- Closes the front of a desktop placing machine and carries its screens. 600 a year.
- Datum: machine centre, bench, panel's outer face (x, z, y).
- Legs behind, front faces at y 1.52: M5 threads at x ±240, z 55 and 175.
- Deck top at z 232, front edge at y 3.3, one M3 thread at x 0, y 11.84.
- Floor's black front flange stands behind the lower edge: front face at y 1.52, x ±227.2, top at z 38. It shows as a strip under the panel.
- Two posts stand on the deck at x ±240, 20.6 mm square. Their feet are relieved 1.82 mm high back to y 7.3. The panel must come off forward past them.
- Hood side frames: inner faces 500.6 mm apart.
- Tilting touchscreen, about 0.4 kg: M3 hinge screws at x 42 and 174, z 195.5 and 204.5; lead at x 108, z 190, 14 mm grommet hole.
- Twin display: 2.2 mm screws at x −192 and −42, z 187.5; leads midway, 20 mm grommet hole.
- Round badge: M4 at x −158.5, z 102.5.
- Indoors, touched daily.

The panel has to hold a screen that people press, yet slide out from under two standing posts. I laser-cut it from 1.52 mm steel, bend it once and powder coat it.

It is 500 mm wide, which leaves 0.3 mm to each hood frame before paint. The top edge folds back as a 24 mm lip on the deck, which stiffens the edge above the hinges and takes the M3 screw. At each post the lip is cut back to 7 mm. The relief there ends at 7.3 mm and is 1.82 mm high, so the 1.52 mm lip has 0.3 mm both ways before paint. Powder on its two faces, about 0.08 mm each, leaves some 0.14 mm in height, and it still pulls straight forward.

Four 5.5 mm holes take the leg screws. All screen, badge and cable holes lie in the flat face, so the laser cuts them in the same run. The badge's hole is 5.4 mm, for a press nut, since the sheet is too thin for an M4 thread. The lower edge has a wide, shallow notch that shows the floor's black flange. The notch ends at z 34 and the flange at z 38, so the front stays closed.

The model, in CadQuery:

```python
"""Front panel. Its lip is cut back at the posts, so that it comes off forward with the gantry standing."""

import cadquery as cq

SIDES = (-1, 1)
CLEAR = {2: 2.4, 2.5: 2.9, 3: 3.4, 4: 4.5, 5: 5.5}
CLINCH_HOLE = {3: 4.2, 4: 5.4}
SHEET = 1.52
BEND_R = 1.6
BAR = 20.637
WIDTH = 500
DECK_Z = 232
LEG_X, LEG_Y = 240, SHEET + BAR / 2
INNER_X = LEG_X - BAR / 2
PANEL_Z, PANEL_SCREW_Z, PANEL_LIP = 14.5, (55, 175), 24
LIP_AT_POST = 7
NOTCH_X = (156, 181)
NOTCH_Z = 34
DISC_AT = (-158.5, 102.5)
SCREEN_X = 108
SCREEN_HINGE_X = 66
SCREEN_HINGE_Z = 213.5
SCREEN_HINGE_SCREWS = (9, 18)
DISPLAY_X = -117
DISPLAY_Z = 187.5
DISPLAY_BOSS_X = 75
SCREEN_LEAD = (SCREEN_X, 190)
DISPLAY_LEAD = (DISPLAY_X, DISPLAY_Z)

PANEL_SCREWS = [(s * LEG_X, z) for s in SIDES for z in PANEL_SCREW_Z]
SCREEN_LEAF_SCREWS = [(SCREEN_X + s * SCREEN_HINGE_X, SCREEN_HINGE_Z - z) for s in SIDES for z in SCREEN_HINGE_SCREWS]
DISPLAY_SCREWS = [(DISPLAY_X + s * DISPLAY_BOSS_X, DISPLAY_Z) for s in SIDES]

panel = (
    cq.Workplane("YZ")
    .moveTo(0, PANEL_Z)
    .lineTo(0, DECK_Z - BEND_R)
    .tangentArcPoint((SHEET + BEND_R, DECK_Z + SHEET), relative=False)
    .lineTo(PANEL_LIP, DECK_Z + SHEET)
    .lineTo(PANEL_LIP, DECK_Z)
    .lineTo(SHEET + BEND_R, DECK_Z)
    .tangentArcPoint((SHEET, DECK_Z - BEND_R), relative=False)
    .lineTo(SHEET, PANEL_Z)
    .close()
    .extrude(WIDTH / 2, both=True)
)

notch = (
    cq.Workplane("XZ")
    .polyline([(NOTCH_X[1], PANEL_Z), (NOTCH_X[0], NOTCH_Z), (-NOTCH_X[0], NOTCH_Z), (-NOTCH_X[1], PANEL_Z)])
    .close()
    .extrude(-SHEET)
)
panel = panel.cut(notch)

for points, d in (
    (PANEL_SCREWS, CLEAR[5]),
    ([DISC_AT], CLINCH_HOLE[4]),
    (SCREEN_LEAF_SCREWS, CLEAR[3]),
    (DISPLAY_SCREWS, CLEAR[2]),
    ([SCREEN_LEAD], 14),
    ([DISPLAY_LEAD], 20),
):
    panel = panel.cut(cq.Workplane("XZ").pushPoints(points).circle(d / 2).extrude(-SHEET))

lip = cq.Workplane("XY", origin=(0, 0, DECK_Z))
post_x = (INNER_X - 0.5, WIDTH / 2)
posts = (
    lip.pushPoints([(s * sum(post_x) / 2, (LIP_AT_POST + PANEL_LIP) / 2) for s in SIDES])
    .rect(post_x[1] - post_x[0], PANEL_LIP - LIP_AT_POST)
    .extrude(SHEET)
)
panel = panel.cut(posts)
panel = panel.cut(lip.center(0, LEG_Y).circle(CLEAR[3] / 2).extrude(SHEET))

result = panel
```
